- Collects the current of four battery strings at one pole of a 240 V DC cabinet and passes it to the main breaker: 25 A from each string, 33 A with one out, 100 A in all.
- Datum: x from the cabinet's centre line, z from the lowest string lug.
- String lugs: M5, palms 10 mm wide, at x 57 and z 0, 13, 26 and 39, pointing outward.
- Feed: M6 lug for 25 mm² at x 27, z 70. Its cable drops to the breaker's terminal straight below.
- Support: two M4 insulators, 15 mm across flats, at x 41, z 0 and 39.
- The neutral bar lies in the same plane. Its leg covers x 49 to 65 from z 64 up, its yoke everything from z 95 up. The opposite pole is a mirror image across the centre line. Keep 14 mm of air to both.
- A hood limits the bar to x 68.5 and z -11.
- All joints are tightened from the rear. 1200 a year.

Four strings come in at the side and one cable leaves near the centre, so the bar is a broad plate with an arm. It is laser-cut from 3 mm ETP copper and tinned, which keeps the bolted contacts from oxidising.

The arm carries the full 100 A. At 16 mm wide it has 48 mm² clear of the stud hole, or 2.1 A/mm². It rises to the M6 stud so that the lug and its stiff cable have length to run down to the breaker.

The plate ends at z 47 and the arm at z 78, each 17 mm below the neutral bar. Sideways the arm keeps 14 mm from the neutral's leg. The two poles are 38 mm apart.

The string lugs get 6.4 mm holes for M5 clinch nuts, so each screw goes in from the rear with one tool.

The blank is flat. Turned over, with its nuts and its stud pressed in from the other face, it becomes the opposite pole.

The part in CadQuery (millimetres):

```python
"""Pole bar. Four tails land along its outer edge; an arm rises to the feed's stud. The left one is turned over.
Here z counts from the cabinet's floor: the lowest string lug, the brief's datum, is at z 710."""

import cadquery as cq

CLEAR = {4: 4.5, 5: 5.5, 6: 6.6, 12: 13.5}  # ISO 273 medium
CLINCH = {4: (5.4, 7.9, 2), 5: (6.4, 8.7, 2), 6: (8.7, 11, 4)}  # self-clinching nuts: hole, body, height
TIER_COUNT = 4
BAR_W = 16
BAR_T = 3
BAR_PITCH = 27
BAR_R = 2
LUG_X, LUG_Z, LUG_PITCH = 57, 710, 13  # one column of lugs at each side, all pointing outward, where there is no bar
POLE_LUG_ZS = [LUG_Z + k * LUG_PITCH for k in range(TIER_COUNT)]
POLE_FEED_Z = 780
BAR_FIX_X, BAR_FIX_ZS = 41, (POLE_LUG_ZS[-1], POLE_LUG_ZS[0], 817)  # two insulators under each pole bar, then the neutral bar's


def span(size, middle=0):
    return middle - size / 2, middle + size / 2


def bus_bar(corners, lugs, fixings, feed):
    """Copper plate about y = 0, with holes for the tails' clinch nuts, its insulators and the feed's M6 stud."""
    bar = cq.Workplane("XZ").polyline(corners).close().extrude(BAR_T / 2, both=True).edges("|Y").fillet(BAR_R)
    for centres, d in ((lugs, CLINCH[5][0]), (fixings, CLEAR[4]), ([feed], 6)):
        bar = bar.cut(cq.Workplane("XZ").pushPoints(centres).circle(d / 2).extrude(BAR_T, both=True))
    return bar


edge, (inner, arm) = BAR_W / 2, span(BAR_W, BAR_PITCH)
outer, low, high, top = LUG_X + edge, POLE_LUG_ZS[0] - edge, POLE_LUG_ZS[-1] + edge, POLE_FEED_Z + edge

result = bus_bar([(inner, low), (outer, low), (outer, high), (arm, high), (arm, top), (inner, top)],
                 [(LUG_X, z) for z in POLE_LUG_ZS], [(BAR_FIX_X, z) for z in BAR_FIX_ZS[:2]], (BAR_PITCH, POLE_FEED_Z))
```
